Oil has to leave the sump of a hermetic compressor for its cooler. This pipe takes it from a strainer near the floor out through the shell. Datum: the capsule's axis at its foot; x points away from the outlet.

- Outlet: a boss at height 70 mm, bored 12.8 mm, its outer face at x = -110.5. Outside it a solder coupling takes 10 mm of pipe.
- Strainer: a 14 mm hole at x = -35, in a top at height 44.
- The shaft's own oil pickup ends at height 12 and must never run dry.
- A bearing support, 52 mm across, stands on the axis from height 57 upward. It has three arms, one of them toward +x, so the outlet's side is open.
- Flow: 6 L/min of hot oil at 2.2 MPa. Within the shell the same pressure surrounds the pipe; outside it there is air.
- No joint may be hidden inside the shell.
- 1,200 a year.

One length of soft copper tube, 12.7 × 1 mm, with a single bend does the whole job. It passes right through the boss and is brazed from outside, so no joint lies in the oil.

The bore of 10.7 mm has 90 mm² of area. At 6 L/min the oil moves at 1.1 m/s, slow enough for a suction line. Pressure is the same on both sides of the wall within the shell. Outside, the wall holds 2.2 MPa against air: 2.2 × 11.7 / (2 × 1) = 13 MPa of hoop stress, which soft copper carries easily.

The pipe starts at x = -123.5, so 13 mm stands out of the boss: 10 mm for the coupling and 3 mm for the braze. It runs level to x = -35 and turns down through the strainer. The bend, of 25 mm radius, passes the bearing support with nearly 5 mm to spare.

Its mouth is at height 25, 13 mm above the shaft's pickup. If oil runs low, the cooler's circuit draws gas first and the bearings keep what is left.

The part in build123d (millimetres):

```python
"""Sump pipe. Origin at the middle of its outer end, which lies at x = -123.5 and height 70 from the capsule's axis at its foot."""

import math
from types import SimpleNamespace as Sizes
from build123d import *

CUT = Mode.SUBTRACT
MAIN = Sizes(d=12.7, wall=1, bend=25, socket=12.8, deep=10, way=10)  # 1/2 in
BASE_T, BASE_UNDER = 3, 79
DECK = BASE_UNDER + BASE_T
CAPSULE_X, CAPSULE_Y = 105, 328
MOUNT = Sizes(d=40, high=30, plate=2, stud=20, nut=8, pitch=164)
CAPSULE_Z = DECK + MOUNT.high
SHELL = Sizes(d=190, raw=178, bore=180, mouth=182, low=47, top=430, lap=10)
OIL_OUT_H = 70
SUMP_STRAINER = Sizes(d=96, top=44, mesh=0.6, pipe=-35, mouth=25)  # the sump pipe ends above the pickup: the last 0.2 L is the bearings'
BOSS = Sizes(d=22, long=28, hole=22.2, through=20, stub=13)
SHELL_BOSS_R = SHELL.bore / 2 + 0.5 + BOSS.long  # the bosses stay clear of the bore
THROUGH_BOSS_R = SHELL_BOSS_R - BOSS.long + BOSS.through
SUMP_STUB_X = CAPSULE_X - THROUGH_BOSS_R - BOSS.stub
SUMP_PIPE = [(SUMP_STUB_X, CAPSULE_Y, CAPSULE_Z + OIL_OUT_H), (CAPSULE_X + SUMP_STRAINER.pipe, CAPSULE_Y, CAPSULE_Z + OIL_OUT_H), (CAPSULE_X + SUMP_STRAINER.pipe, CAPSULE_Y, CAPSULE_Z + SUMP_STRAINER.mouth)]
tube = MAIN
corners = SUMP_PIPE

points = [Vector(c) - Vector(corners[0]) for c in corners]
with BuildPart() as part:
    with BuildLine() as path:
        last = points[0]
        for before, corner, after in zip(points, points[1:], points[2:]):
            way_in, way_out = (corner - before).normalized(), (after - corner).normalized()
            setback = tube.bend * math.tan(math.radians(way_in.get_angle(way_out)) / 2)
            first = corner - way_in * setback
            if (first - last).length > 0.001:
                Line(last, first)
            last = corner + way_out * setback
            TangentArc(first, last, tangent=way_in)
        Line(last, points[-1])
    with BuildSketch(Plane(origin=points[0], z_dir=points[1])):
        Circle(tube.d / 2)
        Circle(tube.d / 2 - tube.wall, mode=CUT)
    sweep(path=path.wire())

result = part.part
```
